The satellite receiver and compass of a spray drone, a 45 g puck 64 mm across, must stand above a cover that rises 52 mm from the roof plate behind it, and must go on facing one way only. The 1.2 mm roof has a 12.4 mm hole with three 3.4 mm holes round it at radius 13, at 90°, 200° and 340° from the aircraft's right; the puck has a 12.4 mm recess 2 mm deep and M3 threads 22 mm to each side, 3 mm forward of centre. Its lead ends in a plug 7.7 mm across the corners and has to reach the bay below; expect rain, a 20 N knock, and 40 masts a year.

To see over the cover the puck's base sits 60 mm above the roof. A printed PA12 column does this in one piece, and being non-magnetic it leaves the compass alone.

The column is 16 mm across with a 9 mm bore, which passes the plug. A 20 N knock at the puck gives 1.3 N m at the foot, about 3.5 MPa. A 2 mm fillet eases the corner there.

The foot is 36 mm across and 6 mm thick, with three pockets for heat-set M3 inserts, so the screws come from inside the bay. Fitted dry, it would let rain creep under it to the four holes in the roof, so its whole underside is bedded in silicone sealant, which is cut to take the mast off. The head is a round-ended flange, 54 x 18 x 3 mm, just large enough for the puck's two screws. Spigots of 12 mm at both ends centre the mast and the puck. The uneven holes below and the offset pair above leave only one way to fit them.

The model, in CadQuery:

```python
"""Mast. The receiver's plug passes its bore."""

import math
import cadquery as cq


def sin(degrees):
    return math.sin(math.radians(degrees))


def cos(degrees):
    return math.cos(math.radians(degrees))


def polar(radius, degrees):
    return radius * cos(degrees), radius * sin(degrees)


def both(*points):
    """The points and their mirror images across x = 0."""
    return [(side * x, y) for x, y in points for side in (1, -1)]


CLEAR = {2.2: 2.4, 3: 3.4, 3.5: 3.9, 4: 4.5}  # clearance holes
LEAD_IN = 0.5
PLATE = 1.5
MAST_D = 16
MAST_L = 60
MAST_BORE = 9
MAST_FOOT, MAST_HEAD, MAST_SPIGOT, INSERT = (36, 6), (54, 18, 3), 12, (4, 4)
MAST_SCREWS, PUCK_SCREWS = [polar(13, angle) for angle in (90, 200, 340)], both((22, 3))  # uneven, so that the compass goes on one way only


def turned(*profile):
    """A solid of revolution about z through (radius, z) points."""
    return cq.Workplane("XZ").polyline(profile).close().revolve(360, (0, 0), (0, 1))


def holes(points, d, depth):
    return cq.Workplane("XY").pushPoints(points).circle(d / 2).extrude(depth)


r, spigot, under_head = MAST_D / 2, MAST_SPIGOT / 2, MAST_L - MAST_HEAD[2]

head = (
    cq.Workplane("XY", origin=(0, 0, under_head))
    .slot2D(*MAST_HEAD[:2])
    .pushPoints(PUCK_SCREWS)
    .circle(CLEAR[3] / 2)
    .extrude(MAST_HEAD[2])
)

mast = (
    turned((0, -PLATE), (spigot - LEAD_IN, -PLATE), (spigot, LEAD_IN - PLATE), (spigot, 0), (MAST_FOOT[0] / 2, 0), (MAST_FOOT[0] / 2, MAST_FOOT[1]), (r, MAST_FOOT[1]), (r, MAST_L),
           (spigot, MAST_L), (spigot, MAST_L + PLATE - LEAD_IN), (spigot - LEAD_IN, MAST_L + PLATE), (0, MAST_L + PLATE))
    .edges()
    .filter(lambda e: abs(e.Center().z - MAST_FOOT[1]) < 1e-4)
    .fillet(2)
    .union(head)
    .cut(holes(MAST_SCREWS, INSERT[0], INSERT[1] + 1))  # take heat-set inserts
    .faces(">Z")
    .workplane(origin=(0, 0, 0))
    .hole(MAST_BORE)
)

result = mast
```
